A wheelchair's arm pad stands on two upright rods, and each rod slides in a guide on the armrest's bar so that the pad can be set at three heights.

- Rod: 12 mm in diameter, cross-drilled 4.5 mm at 12 mm pitch.
- Bar: steel, 20 mm deep. The guide stands against its outer side. Heights count from the bar's underside.
- An M4 × 25 thumb screw, put in from the outer side 55 mm up, pins the rod.
- At its lowest setting the pad's plate is 102 mm up.
- The two guides of an armrest are 110 mm apart. A 750 N load may act on the pad 164 mm ahead of the front one.
- The rods must slide freely by hand in both guides at once.

Four per chair, 1,000 a year.

The load ahead of the front rod levers on the pair: 750 × 274 / 110 = 1,870 N down on the front rod, and its thumb screw holds that. The screw bears on both sides of the rod, about 935 N a side. With 22 mm outside and a 12.3 mm bore the wall is 4.85 mm, so the pressure is 935 / (4 × 4.85) = 48 MPa, fine for S235.

The near wall has a 4.5 mm clearance hole and the far wall an M4 thread. The sleeve needs no nut, and the 25 mm screw just passes through its 22 mm. A length of 75 mm puts the screw 20 mm below the top end and stays well under the pad's plate.

It is turned from bar and only drilled undersize at first. After welding, both sleeves of an armrest are reamed and cross-drilled in one jig. That lines them up, and 0.3 mm of play lets the rods slide.

The model, in OpenSCAD:

```openscad
// Guide sleeve. A thumb screw passes its near wall and the rod, and holds in its far wall.

$fn = 96;
eps = 0.01;

CLEAR = 4.5;  // clearance hole for M4
GUIDE_D = 22;
GUIDE_L = 75;
GUIDE_SCREW = 55;
ROD_D = 12;
ROD_FIT = 0.3;  // both guides are reamed in one jig after welding, and the rods are pinned in them before the plate is screwed on
SCREW_D = 4;

// A hole along -x from the near side of the sleeve.
module drill(d, depth) {
    translate([GUIDE_D / 2 + eps, 0, GUIDE_SCREW])
        rotate([0, -90, 0])
            cylinder(d = d, h = depth + 2 * eps);
}

module bushing(d, bore, length, edge = 0.5) {
    r = d / 2;
    b = bore / 2;
    rotate_extrude()
        polygon([
            [b + edge, 0], [r - edge, 0],
            [r, edge], [r, length - edge],
            [r - edge, length], [b + edge, length],
            [b, length - edge], [b, edge]
        ]);
}

difference() {
    bushing(GUIDE_D, ROD_D + ROD_FIT, GUIDE_L);
    drill(SCREW_D, GUIDE_D);
    drill(CLEAR, GUIDE_D / 2);
}
```
